Design the main body of a crane wheel block, welded by its foot to a base plate that ends flush with the body's rail-side face. It carries a wheel 280 mm in diameter and 135 mm wide, which can shift 4.8 mm either way along its axis; the axle lies 100 mm from the rail-side face and 195 mm from the foot, and a round bearing housing of 165 mm sits in each side wall, pressed away from the rail by half of a 157 kN wheel load. Five M10 screws a side pass through on a 185 mm circle, at -131.25°, -63.75°, -41.25°, 26.25° and 48.75° from the load's direction, positive toward the free end, and the wheel must come out whole with its housings on, toward the corner between rail side and free end; 400 a year.

A rolled hollow section, 304.8 × 203.2 × 9.525 in S355, gives four walls with no long seams. It is sawn to 369 mm, which leaves 34 mm beyond the wheel for closing the end.

The corner toward the rail and free end is cut away, 136 × 223 mm. Each seat opens into it by a mouth 166 wide, half a millimetre clear of the housing on each side. The mouth runs square to the line through the two end screws. About 178° of the 165 seat remains, and the load falls 48° inside its nearer end.

The window in the rail face is 160 wide, so the wheel keeps 7.7 mm a side when fully shifted. Its corners have a 10 mm radius. The rail face's foot has an 8 mm weld groove, because the flush base leaves no ledge for a fillet. The seats are finished after welding and stress relief, so that they line up.

The part in FreeCAD (millimetres):

```python
"""Box."""

import math
import FreeCAD as App
import Part
from FreeCAD import Vector

BOX_D, BOX_W, BOX_H, WALL, BOX_R = 304.8, 203.2, 369, 9.525, 20
FOOT_BEVEL = 8  # weld groove at the foot of the rail face, where the base leaves no room for a fillet
AXLE_X, AXLE_Z = 100, 195  # from the box's rail face and its foot
CUT_X, CUT_Z, CUT_R = 136, 146, 8  # the corner that is cut away
WINDOW_W, WINDOW_Z, WINDOW_R = 160, 47, 10
SEAT_D = 165  # H7
MOUTH_W, MOUTH_AT, MOUTH_L = 166, 8, 200  # opens each seat toward the cut-away corner, so that the wheel set leaves whole
SCREW_HOLE = 11
HOUSING_TURN = -52.5
BOLT_PCD, PAIR_STEP, PAIR_SPREAD = 185, 90, 22.5
BOLT_ANGLES = [pair * PAIR_STEP + side * PAIR_SPREAD / 2 for pair in (-1, 0, 1) for side in (-1, 1)]
SCREW_ANGLES = [HOUSING_TURN + a for a in BOLT_ANGLES[1:]]  # the first hole lies over the cut-away corner
MOUTH_ANGLE = SCREW_ANGLES[-1] + 90  # square to the line through the end screws

X, Y, Z = Vector(1, 0, 0), Vector(0, 1, 0), Vector(0, 0, 1)
AXLE = Vector(AXLE_X, -BOX_W, AXLE_Z)  # start of the cuts across the box
ACROSS = Y * (2 * BOX_W)


def polar(r, angle):
    return Vector(r * math.cos(math.radians(angle)), 0, r * math.sin(math.radians(angle)))


def rounded(block, axis, r):
    """The block with its edges along the axis rounded."""
    edges = [e for e in block.Edges if abs(e.tangentAt(e.FirstParameter).dot(axis)) > 0.9]
    return block.makeFillet(r, edges)


def seat_holes():
    return [AXLE + polar(BOLT_PCD / 2, a) for a in SCREW_ANGLES]


def seat():
    """The room of a barrel and its way out, about the axle."""
    room = Part.makeCylinder(SEAT_D / 2, 2 * BOX_W, AXLE, Y)
    out = polar(1, MOUTH_ANGLE)
    half = polar(MOUTH_W / 2, MOUTH_ANGLE + 90)
    start = AXLE + out * MOUTH_AT
    end = start + out * MOUTH_L
    mouth = Part.Wire([
        Part.Arc(start + half, start - out * (MOUTH_W / 2), start - half).toShape(),
        Part.makeLine(start - half, end - half),
        Part.makeLine(end - half, end + half),
        Part.makeLine(end + half, start + half),
    ])
    return room.fuse(Part.Face(mouth).extrude(ACROSS))


outside = rounded(Part.makeBox(BOX_D, BOX_W, BOX_H, Vector(0, -BOX_W / 2, 0)), Z, BOX_R)
inside = rounded(
    Part.makeBox(BOX_D - 2 * WALL, BOX_W - 2 * WALL, BOX_H, Vector(WALL, WALL - BOX_W / 2, 0)),
    Z, BOX_R - WALL)
box = outside.cut(inside)

outline = [Vector(x, -BOX_W, z) for x, z in (
    (CUT_X, BOX_H - CUT_R), (CUT_X, CUT_Z), (0, CUT_Z), (0, FOOT_BEVEL), (FOOT_BEVEL, 0),
    (BOX_D, 0), (BOX_D, BOX_H), (CUT_X + CUT_R, BOX_H))]
arc_middle = Vector(CUT_X + CUT_R, -BOX_W, BOX_H - CUT_R) + polar(CUT_R, 135)
side_edges = [Part.makeLine(a, b) for a, b in zip(outline, outline[1:])]
side_edges.append(Part.Arc(outline[-1], arc_middle, outline[0]).toShape())
side = Part.Face(Part.Wire(side_edges)).extrude(ACROSS)
box = box.common(side).cut(seat())
for p in seat_holes():
    box = box.cut(Part.makeCylinder(SCREW_HOLE / 2, 2 * BOX_W, p, Y))

# the wheel's window
window = Part.makeBox(BOX_R, WINDOW_W, BOX_H, Vector(0, -WINDOW_W / 2, WINDOW_Z))
box = box.cut(rounded(window, X, WINDOW_R))

result = box.removeSplitter()
Part.show(result)
```
